Small gear wanted for the end of a micro motor's shaft. The shaft is 0.8 mm thick, plain, and stands 4.2 mm out of the motor's face. The gear may not reach beyond its end.

It drives an acetal crown gear whose axis crosses the motor's at right angles, 7 mm in front of the motor's face. The crown has 22 teeth of module 0.3 and 20° pressure angle, between 3.15 and 3.9 mm from its own axis. Their tips lie 1.14 mm and their roots 1.82 mm from the motor's axis. The crown has play along its own axis: from there it can come 0.06 mm nearer or sink 0.1 mm away. We want a reduction between 2.4 and 2.5.

The motor runs at about 29,000 rpm with 0.3 mN m in hover, and can stall at 1.6 mN m. A cover of 1.95 mm radius surrounds the gear. The teeth are greased once, for life. Four per drone make 200,000 a year.

Nine teeth give 22 / 9 = 2.44. Against an acetal crown I choose nylon, since the pair wears less than acetal on itself, and mould it.

The tip radius is 1.68 mm and clears the crown's roots by 0.14 mm. The root radius is 1.02 mm and clears its tips by 0.12 mm. With the crown at its nearest, 0.08 and 0.06 mm are left. The tooth form is shifted outward by 0.2 module, which thickens the tooth roots. At stall a tooth carries 1.6 / 1.35 = 1.2 N.

The toothed part is 1.6 mm long and covers the crown's teeth with some to spare at both ends. Alone it would be a short grip on a plain shaft, so a collar of 1.4 mm behind it brings the bore to 3 mm.

The bore is a hexagon, 0.75 mm across flats. The 0.8 mm shaft crushes the flats into the corners, which forgives scatter. A small cone at the back leads the shaft in. Whether the grip holds the stall torque is to be tested.

CAD program (build123d, mm):

```python
"""Pinion. z = 0 is where collar and teeth meet, 2.6 mm in front of the motor's face; the teeth run from there to the shaft's end, toward +z."""

import math
from build123d import *

MODULE = 0.3
PINION_TEETH = 9
PRESSURE = 20
SHIFT = 0.2
BACKLASH = 0.14
PINION_TIP, PINION_ROOT, PINION_L, PINION_COLLAR, PINION_BORE = 1.68, 1.02, 1.6, 1.4, 0.75
UP = (Align.CENTER, Align.CENTER, Align.MIN)


def polar(radius, angle):
    return radius * math.cos(math.radians(angle)), radius * math.sin(math.radians(angle))


def level(z):
    return Plane.XY.offset(z)


def pinion_half_angle(r):
    """Half the angle that a tooth of the pinion takes up at radius r."""
    pitch_r = MODULE * PINION_TEETH / 2
    base_r, alpha = pitch_r * math.cos(math.radians(PRESSURE)), math.radians(PRESSURE)
    here = math.acos(min(base_r / r, 1))
    thick = MODULE * (math.pi / 2 + 2 * SHIFT * math.tan(alpha)) - BACKLASH / 2
    return thick / (2 * pitch_r) + math.tan(alpha) - alpha - (math.tan(here) - here), here


base_r = MODULE * PINION_TEETH / 2 * math.cos(math.radians(PRESSURE))
flank = [(r, math.degrees(pinion_half_angle(r)[0])) for r in (base_r + (PINION_TIP - base_r) * (k / 4) ** 1.5 for k in range(5))]
with BuildSketch() as tooth:
    with BuildLine():
        sides = [Spline(*[polar(r, way * angle) for r, angle in flank]) for way in (1, -1)]
        ThreePointArc(sides[0] @ 1, (PINION_TIP, 0), sides[1] @ 1)
        Polyline(sides[0] @ 0, polar(PINION_ROOT - 0.05, flank[0][1]), polar(PINION_ROOT - 0.05, -flank[0][1]), sides[1] @ 0)
    make_face()
with BuildPart() as pinion:
    with BuildSketch():
        Circle(PINION_ROOT)
        with PolarLocations(0, PINION_TEETH):
            add(tooth.sketch)
    extrude(amount=PINION_L)
    with BuildSketch():
        Circle(PINION_TIP + 0.02)
    extrude(amount=-PINION_COLLAR)
    # The shaft crushes the six flats of the bore into its corners
    with BuildSketch(level(-PINION_COLLAR)):
        RegularPolygon(PINION_BORE / 2, 6, major_radius=False)
    extrude(amount=PINION_L + PINION_COLLAR, mode=Mode.SUBTRACT)
    with Locations((0, 0, -PINION_COLLAR)):
        Cone(0.6, 0.3, 0.3, align=UP, mode=Mode.SUBTRACT)

result = pinion.part
```
